Lower plate of a quadcopter frame; it carries motors, boards and battery. Datum: frame centre, nose toward -y, mm.

- Motors at (±85, ±67.6): four M3 on a 16 circle, 15 N upward each.
- Webs on edge, 2 thick, along arms at 38.5° to the x axis, ending 93 out. Tabs 4.2 long, 1.8 deep, at 34, 46, 79 (front) and 34, 48, 81 (rear). M3 screws from below at 40 and 87.
- M2 posts: (±78.7, ±84.5), (±100, ±57.7). Under the first four, cap screw heads stand in glued-on feet 7.1 across. M3 posts: (±10.2, -57.8), (±12, 53.4).
- Camera cheek keys, 4 x 1.6, at (±9.2, -53.1).
- Boards: 30.5 and 20 squares, M3, at (0, 6).
- Transmitter: 25.5 and 20 squares, M2, at (0, -35.5), needs air.
- Pack below, 25 N, on straps 20 x 1.5 crossing at y 6 and 38. No screw head may damage it; a rubber pad 24 x 62, 2 thick, is glued under the plate at (0, 19) to keep it off.
- 300 a year.

The hardest-worked place is between the web's end and the motor. The lever is 108.6 - 93 = 15.6 mm, so 15 N gives 234 N mm. I choose phenolic laminate 2 mm thick, which insulates the boards, and flare the 10 mm arm toward the motor. At the web's end it is 15.4 wide, which gives 23 MPa against 50 allowed.

The plate is routed in one piece, so no joint lies at the arm roots. It is cut underside up, because the countersinks that sink the heads away from the pack are there, and then turned over for 0.3 lead-ins that guide the webs' tabs. The countersunk heads still stand 0.2 proud, so the pad is needed: it keeps the pack 1.8 off them. Tab slots are 4.45 x 2.25 with round corner reliefs, since the cutter leaves no square corner.

Strap slots are 3 x 22. With boards on the 20 square the front strap does not fit: their screws stand at y -4 and 16, where its edges run, and leave 20 - 3 = 17 mm between shanks and 13.6 between nuts. For such boards I ask the designer who chooses the straps to add a front one 12 wide; 25 N on its two legs of 12 x 1.5 is only 0.7 MPa. It goes through the same slots, which stay 22 long for the 20 wide strap under boards on the 30.5 square, and the nuts keep it in line, with 0.8 mm to spare on each side. A 16 x 21 opening under the transmitter lets air in, and a 6.2 hole under each motor clears its shaft end. Small slots ahead of and behind the boards take cable ties for the transmitter and a capacitor.

CAD program (build123d, mm):

```python
"""Bottom plate."""

import math
from build123d import *

BOTTOM_T = 2
M2_CLEAR, M2_SINK = 2.2, 4
M3_CLEAR, M3_SINK = 3.4, 6
RELIEF_R = 0.6  # lets a square corner into a routed one
LEAD_IN, SLOT_LEAD_IN = 0.4, 0.3  # on the webs' tabs, and on this plate's upper face
ARM_ANGLE = 38.5  # from the cross axis
ARM_W = 10
WIDTH = 208  # of the frame, over the upper plate's rings round the motors
RING_OD = 38
MOTOR_AT = (WIDTH - RING_OD) / 2 / math.cos(math.radians(ARM_ANGLE))
STATIONS = (40, 87)  # the screws that clamp a web
POST_CIRCLE_R, POST_ANGLE = 18, 72  # two posts a motor, either side of the arm's line
LUG_R = 3
PAD_FLARE, PAD_FLARE_R = 40, 50
PAD_LOBE_R, PAD_LOBE_ANGLE, PAD_HOLLOW_R = 12, 26, 14
MOTOR_PCD, MOTOR_HOLE, MOTOR_RELIEF = 16, 3.2, 6.2  # 2207 motor base: 16 x 16 set as a cross, M3
MOTOR_CLOCK = -25
NOSE_POST, NOSE_R, NOSE_SLANT = (10.2, -57.8), 3.8, 31
NOTCH_SLANT, NOTCH_R = 33, 10
TAIL_POST, TAIL_R, TAIL_SLANT = (12, 53.4), 3.6, 30.5
NOSE_STRUT_W = 4.2
CROTCH_R, WAIST_R = 9, 12
RAIL_IN, RAIL_OUT = 31.5, 36  # the side rails between front and rear arms
SIDE_WINDOW_X, SIDE_WINDOW_R = 22, (4, 2.5)
SPINE_X, WINDOW_R = 15.5, 1.5  # inner edge and corners of the triangular windows
STACK_Y, STACK_PITCHES = 6, (30.5, 20)  # flight controller stack, M3
VIDEO_Y, VIDEO_PITCHES = -35.5, (25.5, 20)  # video transmitter, M2
VIDEO_VENT = (16, 21)
STRAP_SLOT, FRONT_STRAP = (3, 22), (16.5, STACK_Y)  # the front pair also takes a strap 12 wide, for boards on the 20 square
REAR_STRAP = (14, 38)
TIE_SLOT = (3.5, 2)
VIDEO_TIE, CAPACITOR_TIE = (5, -18), (20.5, 34)  # a pair of slots each; the capacitor's tie goes round the tail's edge
WEB_T = 2
WEB_AT = sum(STATIONS) / 2
TAB_L, TAB_OFF = 4.2, 6  # tabs stand beside the screws
TABS = (STATIONS[0] - TAB_OFF, STATIONS[0] + TAB_OFF, STATIONS[1] - TAB_OFF)
TAB_KEY = 2  # one lower tab is so far off the upper one: a web fits only upright, and only at its own end of the frame
FRONT_TABS, REAR_TABS = (TABS[0], TABS[1], TABS[2] - TAB_KEY), (TABS[0], TABS[1] + TAB_KEY, TABS[2])
TAB_PLAY = 0.25
KEY_AT, KEY, KEY_PLAY = (-1, 4.7), (4, 1.6), 0.15  # the camera cheek's key, its place counted from the nose post; it stands in a slot of this plate


def polar(r, angle):
    return r * math.cos(math.radians(angle)), r * math.sin(math.radians(angle))


def edge(facing, through=(0, 0), out=0):
    """A straight edge that faces that way, so far out from a point."""
    nx, ny = polar(1, facing)
    return nx, ny, nx * through[0] + ny * through[1] + out


def corner(a, b, radius=0):
    """Where two edges meet, with the corner's radius."""
    cross = a[0] * b[1] - a[1] * b[0]
    return (a[2] * b[1] - a[1] * b[2]) / cross, (a[0] * b[2] - a[2] * b[0]) / cross, radius


def mirrored(corners):
    return [(-x, *rest) for x, *rest in reversed(corners) if abs(x) > 1e-6]


def rounded(corners):
    """An outline through corners (x, y, radius)."""
    with BuildSketch() as outline:
        Polygon(*[(x, y) for x, y, _ in corners], align=None)
        for x, y, radius in corners:
            if radius:
                fillet(outline.vertices().sort_by_distance((x, y, 0))[0], radius)
    return outline.sketch


def square(pitch, y=0):
    return [(i * pitch / 2, y + j * pitch / 2) for i in (-1, 1) for j in (-1, 1)]


def pair(place):
    return [(-place[0], place[1]), place]


ARMS = [(ARM_ANGLE, 1), (180 - ARM_ANGLE, -1), (180 + ARM_ANGLE, 1), (-ARM_ANGLE, -1)]


def round_motors(r, angle):
    """The same place at each of the four motors, mirrored from arm to arm."""
    return [tuple(a + b for a, b in zip(polar(MOTOR_AT, way), polar(r, way + hand * angle))) for way, hand in ARMS]


MOTORS = round_motors(0, 0)
MOTOR_SCREWS = [p for k in range(4) for p in round_motors(MOTOR_PCD / 2, MOTOR_CLOCK + 90 * k)]
FOOT_POSTS, SIDE_POSTS = round_motors(POST_CIRCLE_R, POST_ANGLE), round_motors(POST_CIRCLE_R, -POST_ANGLE)
NOSE_POSTS, TAIL_POSTS = pair(NOSE_POST), pair(TAIL_POST)
WEB_SCREWS = [polar(at, way) for way, _ in ARMS for at in STATIONS]
LOWER_TABS = [REAR_TABS, REAR_TABS, FRONT_TABS, FRONT_TABS]
TAB_SLOT = (TAB_L + TAB_PLAY, WEB_T + TAB_PLAY)
TAB_RELIEFS = [(i * (TAB_SLOT[0] / 2 - RELIEF_R * 2 / 3), j * (TAB_SLOT[1] / 2 - RELIEF_R * 2 / 3)) for i in (-1, 1) for j in (-1, 1)]
STACK_SCREWS, SMALL_STACK = (square(pitch, STACK_Y) for pitch in STACK_PITCHES)
VIDEO_HOLES = [p for pitch in VIDEO_PITCHES for p in square(pitch, VIDEO_Y)]
KEY_SLOTS = pair((NOSE_POST[0] + KEY_AT[0], NOSE_POST[1] + KEY_AT[1]))
CENTRE_LINE = edge(0)
REAR_ARM_BACK, REAR_ARM_SIDE = (edge(ARM_ANGLE + turn, out=ARM_W / 2) for turn in (90, -90))
FRONT_ARM_SIDE, FRONT_ARM_FRONT = (edge(-ARM_ANGLE + turn, out=ARM_W / 2) for turn in (90, -90))
NOSE_STRUT_IN = edge(-NOSE_SLANT, NOSE_POST, NOSE_R - NOSE_STRUT_W)


def body_outline():
    """The X between nose and tail, with the arms as far as the webs' middles."""
    nose, notch = edge(-NOSE_SLANT, NOSE_POST, NOSE_R), edge(-90 - NOTCH_SLANT, NOSE_POST, NOSE_R)
    tail, back = edge(TAIL_SLANT, TAIL_POST, TAIL_R), edge(90, TAIL_POST, TAIL_R)
    rail, front_end, rear_end = edge(0, out=RAIL_OUT), edge(-ARM_ANGLE, out=WEB_AT), edge(ARM_ANGLE, out=WEB_AT)
    half = [
        corner(CENTRE_LINE, notch, NOTCH_R), corner(notch, nose, NOSE_R), corner(nose, FRONT_ARM_FRONT, CROTCH_R),
        corner(FRONT_ARM_FRONT, front_end), corner(front_end, FRONT_ARM_SIDE), corner(FRONT_ARM_SIDE, rail, WAIST_R),
        corner(rail, REAR_ARM_SIDE, WAIST_R), corner(REAR_ARM_SIDE, rear_end), corner(rear_end, REAR_ARM_BACK),
        corner(REAR_ARM_BACK, tail, CROTCH_R), corner(tail, back, TAIL_R)]
    return rounded(half + mirrored(half))


def pad_end():
    """An arm of the bottom plate, along x, about its motor."""
    post = polar(POST_CIRCLE_R, POST_ANGLE)
    root, side = edge(0, out=WEB_AT - MOTOR_AT - 1), edge(90, out=ARM_W / 2)
    flare, tip, lobe = edge(90 + PAD_FLARE, post, LUG_R), edge(0, post, LUG_R), edge(PAD_LOBE_ANGLE, out=PAD_LOBE_R)
    half = [corner(tip, lobe, PAD_HOLLOW_R), corner(flare, tip, LUG_R), corner(side, flare, PAD_FLARE_R), corner(root, side)]
    return rounded([corner(lobe, edge(90), PAD_LOBE_R), *half, *[(x, -y, r) for x, y, r in reversed(half)]])


def plate_outline(arm_end):
    with BuildSketch() as outline:
        add(body_outline())
        with Locations(*[Pos(*motor) * Rot(0, 0, way) for motor, (way, _) in zip(MOTORS, ARMS)]):
            add(arm_end)
    return outline.sketch


def plate_windows(*more):
    """Side window and nose triangle, on both sides."""
    inner, outer, spine = (edge(0, out=x) for x in (SIDE_WINDOW_X, RAIL_IN, SPINE_X))
    side = [corner(inner, FRONT_ARM_SIDE, SIDE_WINDOW_R[0]), corner(FRONT_ARM_SIDE, outer, SIDE_WINDOW_R[1]),
            corner(outer, REAR_ARM_SIDE, SIDE_WINDOW_R[1]), corner(REAR_ARM_SIDE, inner, SIDE_WINDOW_R[0])]
    nose = [corner(spine, NOSE_STRUT_IN, WINDOW_R), corner(NOSE_STRUT_IN, FRONT_ARM_FRONT, WINDOW_R), corner(FRONT_ARM_FRONT, spine, WINDOW_R)]
    with BuildSketch() as windows:
        for corners in (side, nose, *more):
            add(rounded(corners))
            add(rounded(mirrored(corners)))
    return windows.sketch


def bottom_windows():
    with BuildSketch() as windows:
        add(plate_windows())
        with Locations((0, VIDEO_Y)):
            SlotOverall(VIDEO_VENT[1], VIDEO_VENT[0], rotation=90)
        with Locations(*pair(FRONT_STRAP), *pair(REAR_STRAP)):
            SlotOverall(STRAP_SLOT[1], STRAP_SLOT[0], rotation=90)
        with Locations(*MOTORS):
            Circle(MOTOR_RELIEF / 2)
    return windows.sketch


def tab_places(tabs):
    return [Pos(*polar(at, way)) * Rot(0, 0, way) for (way, _), row in zip(ARMS, tabs) for at in row]


def tab_slot():
    with BuildSketch() as slot:
        Rectangle(*TAB_SLOT)
    return slot.sketch


def tab_slots(tabs):
    with BuildSketch() as slots:
        with Locations(*tab_places(tabs)):
            add(tab_slot())
            with Locations(*TAB_RELIEFS):
                Circle(RELIEF_R)
    return slots.sketch


def slot_mouths(tabs, z):
    """The tab slots at the wide end of their lead-in."""
    with BuildSketch(Plane.XY.offset(z)) as mouths:
        with Locations(*tab_places(tabs)):
            RectangleRounded(*[size + 2 * SLOT_LEAD_IN for size in TAB_SLOT], 2 * LEAD_IN)
    return mouths.sketch


def key_slots():
    with BuildSketch() as slots:
        with Locations(*KEY_SLOTS):
            SlotOverall(*[size + 2 * KEY_PLAY for size in KEY])
    return slots.sketch


def tie_slots(places, rotation=0):
    with BuildSketch() as slots:
        with Locations(*places):
            RectangleRounded(*TIE_SLOT, RELIEF_R, rotation=rotation)
    return slots.sketch


def bottom_tie_slots():
    with BuildSketch() as slots:
        add(tie_slots(pair(VIDEO_TIE)))
        for place, side in zip(pair(CAPACITOR_TIE), (-1, 1)):
            add(tie_slots([place], 90 + side * TAIL_SLANT))
    return slots.sketch


with BuildPart() as plate:
    with BuildSketch():
        add(plate_outline(pad_end()))
        add(bottom_windows(), mode=Mode.SUBTRACT)
        add(tab_slots(LOWER_TABS), mode=Mode.SUBTRACT)
        add(key_slots(), mode=Mode.SUBTRACT)
        add(bottom_tie_slots(), mode=Mode.SUBTRACT)
    extrude(amount=BOTTOM_T)
    extrude(slot_mouths(LOWER_TABS, BOTTOM_T), amount=-SLOT_LEAD_IN, taper=45, mode=Mode.SUBTRACT)
    with Locations(Rot(0, 180, 0)):  # countersunk from below, so that no head meets the pack
        with Locations(*WEB_SCREWS, *NOSE_POSTS, *TAIL_POSTS, *STACK_SCREWS, *SMALL_STACK):
            CounterSinkHole(M3_CLEAR / 2, M3_SINK / 2, counter_sink_angle=90)
        with Locations(*SIDE_POSTS, *VIDEO_HOLES):
            CounterSinkHole(M2_CLEAR / 2, M2_SINK / 2, counter_sink_angle=90)
    with Locations(*MOTOR_SCREWS):
        Hole(MOTOR_HOLE / 2)
    with Locations(*FOOT_POSTS):
        Hole(M2_CLEAR / 2)

result = plate.part
```
